A nurse counts a pulse against this hand, so it must stand out from two bright metal hands and a white dial.

- It is riveted to a bought brass tube that presses on the movement's seconds pin. The tube has a flange 0.8 mm across and a neck 0.50 mm across, which takes 0.15 mm of sheet before it is spun over.
- From the flange's upper face, the minute hand is 0.45 mm below and the glass 0.45 mm above.
- The scale's ticks start 8.45 mm from the centre; the tip should come within 0.5 mm of them without covering them.
- A small stepping motor moves the hand once a second, so weight and imbalance must be low.

Needed: 100,000 a year.

The motor has to start and stop this hand every second, so it is stamped from aluminium, a third of brass's weight for the same shape. The sheet is 0.15 mm, as the tube's neck asks. Red paint sets it apart from the metal hands.

The needle is 0.25 mm wide and reaches 8.1 mm, which stops 0.35 mm short of the ticks. Behind the centre a tail runs 2.7 mm to a small ring, 0.8 mm outside and 0.3 mm inside, which balances part of the needle. Another open ring, 1.45 mm across, sits at 5.5 mm.

The hub is 1.2 mm across, wider than the tube's flange, so the whole flange bears on it while the neck is spun over. Its 0.53 mm hole passes the 0.50 mm neck freely. The hand is flat, so it keeps its 0.45 mm to the minute hand all along, and its upper face is 0.3 mm from the glass.

The model, in CadQuery:

```python
"""Seconds hand."""

import cadquery as cq

HAND_T = 0.15
NEEDLE_W, NEEDLE_L, NEEDLE_HUB = 0.25, 8.1, 1.2
NEEDLE_RINGS = [(5.5, 1.45, 0.95), (-2.7, 0.8, 0.3)]  # place, outside, inside: open ring on the needle, and the tail's ring
NEEDLE_HOLE = 0.53


def disc(x, diameter):
    return cq.Workplane("XY").center(x, 0).circle(diameter / 2).extrude(HAND_T)


tail = NEEDLE_RINGS[-1][0]
hand = (
    cq.Workplane("XY")
    .center((NEEDLE_L + tail) / 2, 0)
    .slot2D(NEEDLE_L - tail, NEEDLE_W)
    .extrude(HAND_T)
    .union(disc(0, NEEDLE_HUB))
)
for x, outside, _ in NEEDLE_RINGS:
    hand = hand.union(disc(x, outside))

hand = hand.cut(disc(0, NEEDLE_HOLE))
for x, _, inside in NEEDLE_RINGS:
    hand = hand.cut(disc(x, inside))

result = hand
```
